The side frames of our walking robot are rectangles of pinned links, and they fold unless something holds them square. Please design the diagonal.

Take the upper pin as datum. The lower pin is 64 mm across and 72 mm down, and a third pin may sit exactly halfway. All are 4.8 mm snap pins with 5.9 × 1.5 mm flanges and 5.5 mm barbs that catch 0.8 mm below the face. A 4.76 mm rod crosses the frame at the upper pin's height, 8 mm from it towards the lower pin's side, and must not be touched.

The piece is used on both diagonals and pupils will fit it either end up. They should also be able to pin other parts along it at close to the kit's 8 mm pitch. It has one 8 mm layer to itself. Expect about 10 N along it, pull or push. Yearly need: 120,000.

The pins are √(64² + 72²) = 96.33 mm apart. Twelve steps of 8 mm give 96.00 mm, and pins with 0.1 mm of play won't take up the difference. I therefore stretch the pitch to 8.03 mm and keep thirteen holes, with the seventh on the midpoint.

The rod's axis passes 5.98 mm from the brace's centreline. A straight edge 3.7 mm out would leave 2.28 mm for a rod of 2.38 mm radius. A shallow round relief takes 0.2 mm off the edge there and leaves 0.1 mm of air. All four corners have it, so the brace fits on either diagonal and either end up.

The rest suits moulding in ABS: 7.4 × 7.8 mm, parted at half thickness, with pockets down to a 1.4 mm web between the holes. Counterbores of 6.2 × 0.8 mm on both faces take flanges and barbs. Ten newtons is under 1 MPa at a hole.

The part in build123d (millimetres):

```python
"""Frame brace."""

import math
from build123d import *

PITCH = 8
DRAFT = 0.6
BEAM_W = 7.4
BEAM_T = 7.8
HOLE_D, CBORE_D, CBORE_H = 4.9, 6.2, 0.8
HOLE_BOSS_D, POCKET_W, WEB_T = 7, 5, 1.4
LEAD_IN, EDGE = 0.3, 0.25  # chamfers at the mouths of holes, and round the faces of links that pass each other
BRACE_RELIEF = 0.2  # lets a brace pass the upper rod; a stock beam would rub there
LOWER_PIVOT, UPPER_PIVOT = 7 - 2j, 3 + 7j
TOP, LOW = UPPER_PIVOT.imag, LOWER_PIVOT.imag
BRACE_X = 4
BRACE_PITCH = math.hypot(2 * BRACE_X, TOP - LOW) * PITCH / 12  # a stock beam would be strained by 0.3 mm


def pin_hole_profile():
    """Half section of a counterbored pin hole about X; it is narrowest in the middle, where the core pins meet."""
    end, floor, slope = BEAM_T / 2, BEAM_T / 2 - CBORE_H, math.tan(math.radians(DRAFT))
    mouth = HOLE_D / 2 + slope * (floor - LEAD_IN)
    half = [(end, 0), (end, CBORE_D / 2), (floor, CBORE_D / 2 - slope * CBORE_H), (floor, mouth + LEAD_IN), (floor - LEAD_IN, mouth)]
    return half + [(0, HOLE_D / 2)] + [(-x, r) for x, r in reversed(half)]


def pin_hole(axis=Axis.X):
    with BuildPart() as cutter:
        with BuildSketch(Plane.XY if axis == Axis.X else Plane.ZX):
            Polygon(*pin_hole_profile(), align=None)
        revolve(axis=axis)
    return cutter.part


def face_edges(part):
    """The edges round a flat piece's two faces."""
    levels = part.edges().group_by(Axis.Z)
    return levels[0] + levels[-1]


def web_pockets(pitch):
    """What is cored out of both faces of a beam between two holes."""
    face = Plane.XY.offset(BEAM_T / 2)
    with BuildPart() as pockets:
        with BuildSketch(face):
            Rectangle(pitch, POCKET_W)
        extrude(amount=(BEAM_T - WEB_T) / 2, dir=(0, 0, -1), taper=DRAFT)
        with BuildSketch(face.offset(-CBORE_H)):
            with GridLocations(pitch, 0, 2, 1):
                Circle(HOLE_BOSS_D / 2)
        extrude(amount=BEAM_T / 2, dir=(0, 0, -1), taper=-DRAFT, mode=Mode.SUBTRACT)
        mirror(about=Plane.XY)
    return pockets.part


def perforated(holes, inside_corner=None):
    """A beam through the given hole centres."""
    spans = [Location((a + b) / 2, math.degrees(math.atan2((b - a).Y, (b - a).X))) for a, b in zip(holes, holes[1:])]
    pitch = (holes[1] - holes[0]).length
    pockets = web_pockets(pitch)
    with BuildPart() as beam:
        with BuildSketch() as outline:
            with Locations(*spans):
                SlotCenterToCenter(pitch, BEAM_W)
            if inside_corner:
                fillet(outline.vertices().sort_by_distance(inside_corner)[0], LEAD_IN)
        extrude(amount=BEAM_T / 2, taper=DRAFT, both=True)
        chamfer(face_edges(beam), EDGE)
        with Locations(*holes):
            add(pin_hole(Axis.Z), mode=Mode.SUBTRACT)
        with Locations(*spans):
            add(pockets, mode=Mode.SUBTRACT)
    return beam.part


slope = math.atan2(TOP - LOW, 2 * BRACE_X)
along, across = PITCH * math.cos(slope), PITCH * math.sin(slope)
with BuildPart() as brace:
    add(perforated([Vector(k * BRACE_PITCH, 0) for k in range(13)]))
    with BuildSketch():
        with Locations(*[(x, y) for x in (along, 12 * BRACE_PITCH - along) for y in (-across, across)]):
            Circle(across - BEAM_W / 2 + BRACE_RELIEF)
    extrude(amount=BEAM_T / 2, taper=-DRAFT, both=True, mode=Mode.SUBTRACT)

result = brace.part
```
